- Closes the shaft above a dosing pump's outlet ball and stops the ball's rise. The shaft opens in the barrel's floor; depths are from there.
- Valve block: counterbore 9.2 mm across, 1.5 mm deep; thread M8 × 1 to 9.5 mm; below 11.5 mm a smooth bore of 6.5 mm.
- Delivery hole: 3.5 mm, leaving the bore sideways, centred 23.5 mm deep.
- Ball: 5 mm glass, centre 29.2 mm deep when closed. It may rise 2 mm.
- No liquid may pass between barrel and shaft here, or filling would draw the last dose back. No air may collect above the delivery hole.
- Piston lands flat on the barrel's floor.
- Upward load on the 6.5 mm bore: up to 0.2 MPa trapped below, plus 0.1 MPa of suction above.
- Removable with a screwdriver.
- Wetted by acids and ethanol, steamed at 121 °C, no metal allowed.
- 5,000 a year.

The shaft is deep, and anything left empty above the delivery hole would trap air: 33 mm² × 14 mm is about 0.5 mL. The screw therefore fills it.

- **Nose:** 6.4 mm across, ending 21.75 mm down, level with the top of the delivery hole. Air has almost no pocket to stay in.
- **Stop pin:** 3.5 mm across, it continues to 25 mm and halts the ball after 2 mm. Liquid flows round it through a 1.5 mm gap. A 2.5 mm dimple in its end centres the raised ball.
- **O-ring:** 19 mm down, on the smooth bore. The groove leaves 1.2 mm for a 1.5 mm cord, a squeeze of 20%. It closes the path past the thread. In its groove the ring stands 4.1 + 2 × 1.5 = 7.1 mm across, or 7.26 mm with a cord at its upper limit of 1.58 mm. The crests of a thread tapped in a 7 mm hole would scrape it, and a square step where the 6.5 mm bore begins could nick it. The valve block's designer is therefore asked for a tapping hole of 7.3 mm and, from 11.5 mm down, a smooth lead-in at 20° to the axis, from 7.3 mm to 6.5 mm across over 1.1 mm. The hole is 0.15 mm wider than M8 × 1 normally allows, and leaves the threads an overlap of 0.35 mm.
- **Head:** 9 × 1.5 mm, flush with the floor. Its slot is only as deep as the head, so it takes a screwdriver without opening a leak.

Trapped pressure and suction lift it with 0.3 × 33 = 10 N, which a PTFE thread holds easily: with the 7.3 mm hole, three turns bear on 3 × 8.4 = 25 mm², at 0.4 MPa. PTFE also resists the acids. The screw is turned from rod, and the slot is milled.

The model, in FreeCAD:

```python
"""Outlet screw."""

import FreeCAD as App
import Part
from FreeCAD import Vector
from math import radians, sin, tan

SLIP = 0.1
FINE = 1
SEAL_DEPTH = 1.2
SEAL_W = 2
NOZZLE_Z = 279.5
FLOOR_Z = 303
PASSAGE = 3.5
INLET = (6, 0, 284.5)
OUTLET = (-3.3, 4.7, 269)
SEAT_H = 4
SEAT_MOUTH = 4.8
SEAT_ANGLE = 30
BALL_D = 5
CHAMBER_D = 6.5
SCREW_D, SCREW_L, INLET_SCREW_L, SCREW_HEAD_D, SCREW_HEAD, SCREW_RELIEF, SCREW_SLOT, SCREW_SLOT_L, SCREW_SEAL_Z = 8, 7.5, 9.5, 9, 1.5, 1.5, 2.5, 5, 284
BALL_Z = SEAT_H - SEAT_MOUTH / 2 / tan(radians(SEAT_ANGLE)) + BALL_D / 2 / sin(radians(SEAT_ANGLE))
BALL_LIFT = FLOOR_Z - INLET_SCREW_L - (BALL_D**2 - SCREW_SLOT**2) ** 0.5 / 2 - INLET[2] - BALL_Z


def outline(*corners):
    """A face through corners (u, v)."""
    points = [Vector(u, 0, v) for u, v in corners]
    return Part.Face(Part.makePolygon(points + points[:1]))


def ring(inner, outer, z, height):
    wall = outline((inner, z), (outer, z), (outer, z + height), (inner, z + height))
    return wall.revolve(Vector(0, 0, 0), Vector(0, 0, 1), 360)


def seal_groove(d, z):
    """The groove of a small O-ring that seals in a bore of diameter d."""
    return ring(d / 2 - SEAL_DEPTH, d, z - SEAL_W / 2, SEAL_W)


NOSE_R, NOSE_END = (CHAMBER_D - SLIP) / 2, NOZZLE_Z + PASSAGE / 2 - FLOOR_Z
STOP_D, DIMPLE_D, DIMPLE = 3.5, 2.5, 0.6
BALL_STOP = OUTLET[2] + BALL_Z + (BALL_D**2 - DIMPLE_D**2) ** 0.5 / 2 + BALL_LIFT - FLOOR_Z
SCREW = [(NOSE_R, -SCREW_L), (SCREW_D / 2, 0.7 - SCREW_L), (SCREW_D / 2, -SCREW_HEAD), (SCREW_HEAD_D / 2, -SCREW_HEAD), (SCREW_HEAD_D / 2, 0)]
OUTLET_SCREW = [(STOP_D / 2, BALL_STOP), (STOP_D / 2, NOSE_END), (NOSE_R - 0.25, NOSE_END), (NOSE_R, NOSE_END + 0.5), *SCREW]
SCREW_NECK = SCREW_D - 1.3 * FINE


def slot(length, width, depth):
    x, r = (length - width) / 2, width / 2
    wire = Part.Wire([
        Part.LineSegment(Vector(-x, -r, 0), Vector(x, -r, 0)).toShape(),
        Part.Arc(Vector(x, -r, 0), Vector(x + r, 0, 0), Vector(x, r, 0)).toShape(),
        Part.LineSegment(Vector(x, r, 0), Vector(-x, r, 0)).toShape(),
        Part.Arc(Vector(-x, r, 0), Vector(-x - r, 0, 0), Vector(-x, -r, 0)).toShape(),
    ])
    return Part.Face(wire).extrude(Vector(0, 0, -depth))


def valve_screw(profile, slot_depth):
    """Flush with the barrel's floor, at z = 0; taken out with a screwdriver, it frees the ball."""
    part = outline((0, profile[0][1]), *profile, (0, 0)).revolve(Vector(0, 0, 0), Vector(0, 0, 1), 360)
    part = part.cut(ring(SCREW_NECK / 2, SCREW_D, -SCREW_HEAD - SCREW_RELIEF, SCREW_RELIEF))
    return part.cut(slot(SCREW_SLOT_L, SCREW_SLOT, slot_depth))


part = valve_screw(OUTLET_SCREW, SCREW_HEAD)
part = part.cut(seal_groove(CHAMBER_D, SCREW_SEAL_Z - FLOOR_Z))
part = part.cut(Part.makeCylinder(DIMPLE_D / 2, DIMPLE, Vector(0, 0, BALL_STOP)))

result = part.removeSplitter()
Part.show(result)
```
